Upright through the magnetorheological brake of an exoskeleton's knee, this shaft carries 30 N m from a spring hub below to a pinion above, and forms the magnet's core inside a coil of 570 turns of 0.35 mm wire; 20 are made a year. Heights from the middle of the brake: iron side plates at ±11.5 mm, seals for 17 mm from 12.5 to 16.5 mm both ways, a 15 mm ball bearing from −24.65 to −17.65 mm with a 0.5 mm shim above it, a contact ring carrier of 15 mm bore standing at 19.5 mm, needles on 15 mm from 35.1 to 47.1 mm, and 13 mm hexagon bores from −44.5 to −24.65 mm and 47.5 to 57.5 mm, held by M5 end screws. A 36 mm sleeve with an inward lip 1 mm thick at its lower end closes the coil, and two 0.8 mm leads must pass the upper seal to the carrier.

One steel must carry flux in the middle and wear under seals and needles. C45 does both: the tracks are induction hardened and ground in one setting, while the core stays soft.

The core is 36 mm across and 22.4 mm long, which leaves a gap of only 0.3 mm to each side plate. A groove 15 mm long and 6 mm deep takes 16 layers of up to 37 turns, enough for 570. It leaves a 24 mm neck, 452 mm² of iron. A 1 mm rebate at the lower end seats the sleeve's lip.

The leads go through a 2.5 mm hole drilled at 40°, from the groove's upper corner to the 15 mm journal above the seal. The seal's track stays whole.

Both ends have milled hexagons, 0.03 mm tight, so reversing torque finds no play. Taken as a 13 mm round with the M5 hole, an end sees 71 MPa of shear at 30 N m.

CAD program (CadQuery, mm):

```python
"""Brake shaft. The iron core, with the coil's groove. The leads go down a slot in its cheek, and up one straight hole that passes under the seal. z = 0 lies at the height of the knee's pivot, 81.5 above the middle of the brake."""

import math
import cadquery as cq

HOUSING_DROP = 57  # from a pivot to the underside of its housing
PITCH = {3: 0.5, 4: 0.7, 5: 0.8, 6: 1}
HEX_GRIP = 0.03  # interference across the flats of a pressed hexagon; each shaft is milled to suit its hub, as measured after hardening
STUB_HEX = 13
BRAKE_BEARING = (15, 28, 7)
PINION_BACK = -34
STUB_D = 14.8
STUB_TOP = -24.3
SIDE_PLATE_T = 10
CASING_L = 29
CAVITY_L, CORE_GAP, CORE_D, COIL_BORE, COIL_L = 23, 0.3, 36, 24, 15
LIP_SEAL = (17, 25, 4)
BEARING_NIP = 0.15  # the ball bearing stands so far proud of the lower side plate
ROTOR_SHIM = (15, 21, 0.5)
CORE_REBATE = (34, 1)
COIL_EXIT = (10.5, -74.5)
WIRE_WAY = 2.5
WIRE_SLOPE = 40
PACK_TOP = -117
SPRING_T = 9
OUT = (1, 0, 0)
UP = 1
DOWN = -UP


def sin(angle):
    return math.sin(math.radians(angle))


def cos(angle):
    return math.cos(math.radians(angle))


BRAKE_Z = -HOUSING_DROP - SIDE_PLATE_T - CASING_L / 2  # middle of the brake
BRAKE_LOW = BRAKE_Z - CASING_L / 2 - SIDE_PLATE_T
BRAKE_BEARING_Z = BRAKE_LOW - BEARING_NIP


def turn(profile):
    """Revolves a half section of (radius, z) about z."""
    return cq.Workplane("XZ").polyline(profile).close().revolve(360, (0, 0, 0), (0, 1, 0))


def hole(start, into, d, depth):
    """Round hole from this point, in a direction square to y."""
    return cq.Workplane(cq.Plane(start, (-into[2], 0, into[0]), into)).circle(d / 2).extrude(depth)


def tapped(z, into, m, depth):
    """Blind thread on the axis, drilled three pitches deeper."""
    core, drilled = m - PITCH[m], depth + 3 * PITCH[m]
    return (
        cq.Workplane(cq.Plane((0, 0, z), (1, 0, 0), (0, -into, 0)))
        .polyline([(0, 0), (m / 2, 0), (m / 2, depth), (core / 2, depth), (core / 2, drilled), (0, drilled + 0.3 * core)])
        .close()
        .revolve(360, (0, 0, 0), (0, 1, 0))
    )


def hexagon(flats, low, high):
    """The waste of six milled flats, to be pressed into a broached hexagon."""
    return (
        cq.Workplane("XY", origin=(0, 0, low))
        .circle(flats)
        .polygon(6, (flats + HEX_GRIP) / cos(30))
        .extrude(high - low)
    )


STUB = [(STUB_D / 2, STUB_TOP - 0.7), (STUB_HEX / 2 - 0.3, STUB_TOP), (0, STUB_TOP)]
BRAKE_SHAFT_LOW = PACK_TOP - SPRING_T + 0.5
CORE_L = CAVITY_L - 2 * CORE_GAP
SEAL_TRACKS = (BRAKE_BEARING_Z + BRAKE_BEARING[2] + ROTOR_SHIM[2], -HOUSING_DROP - BRAKE_BEARING[2])  # their outer ends
CARRIER_SEAT = (LIP_SEAL[0] / 2 - 0.3, SEAL_TRACKS[1] + 2)  # radius and height of the shoulder on which the ring carrier stands
WIRE_WAY_UP = (-cos(WIRE_SLOPE), 0, sin(WIRE_SLOPE))


def on_wire_way(x):
    return x, COIL_EXIT[1] + (COIL_EXIT[0] - x) * sin(WIRE_SLOPE) / cos(WIRE_SLOPE)


def brake_shaft_section():
    r, stub, track, low = BRAKE_BEARING[0] / 2, STUB_D / 2, LIP_SEAL[0] / 2, BRAKE_SHAFT_LOW
    foot, head, rebate = BRAKE_Z - CORE_L / 2, BRAKE_Z + CORE_L / 2, CORE_REBATE[0] / 2
    return [(0, low), (STUB_HEX / 2 - 0.3, low), (stub, low + 0.7), (stub, BRAKE_LOW + 0.3), (r, BRAKE_LOW + 0.3), (r, SEAL_TRACKS[0]), (track - 0.3, SEAL_TRACKS[0]),
            (track, SEAL_TRACKS[0] + 1), (track, foot), (rebate, foot), (rebate, foot + CORE_REBATE[1]), (CORE_D / 2, foot + CORE_REBATE[1]), (CORE_D / 2, head), (track, head),
            (track, SEAL_TRACKS[1]), CARRIER_SEAT, (r, CARRIER_SEAT[1]), (r, PINION_BACK), (stub, PINION_BACK), *STUB]


groove = (
    cq.Workplane("XY", origin=(0, 0, BRAKE_Z - COIL_L / 2))
    .circle(CORE_D / 2)
    .circle(COIL_BORE / 2)
    .extrude(COIL_L)
)
x, z = on_wire_way(COIL_BORE / 2 + 2)

result = (
    turn(brake_shaft_section())
    .cut(groove)
    .cut(hexagon(STUB_HEX, PINION_BACK, STUB_TOP))
    .cut(hexagon(STUB_HEX, BRAKE_SHAFT_LOW, BRAKE_LOW + 0.3))
    .cut(tapped(STUB_TOP, DOWN, 5, 10))
    .cut(tapped(BRAKE_SHAFT_LOW, UP, 5, 10))
    .cut(hole((COIL_EXIT[0], 0, COIL_EXIT[1]), OUT, 3, CORE_D / 2))
    .cut(hole((x, 0, z), WIRE_WAY_UP, WIRE_WAY, CORE_D))
)
```
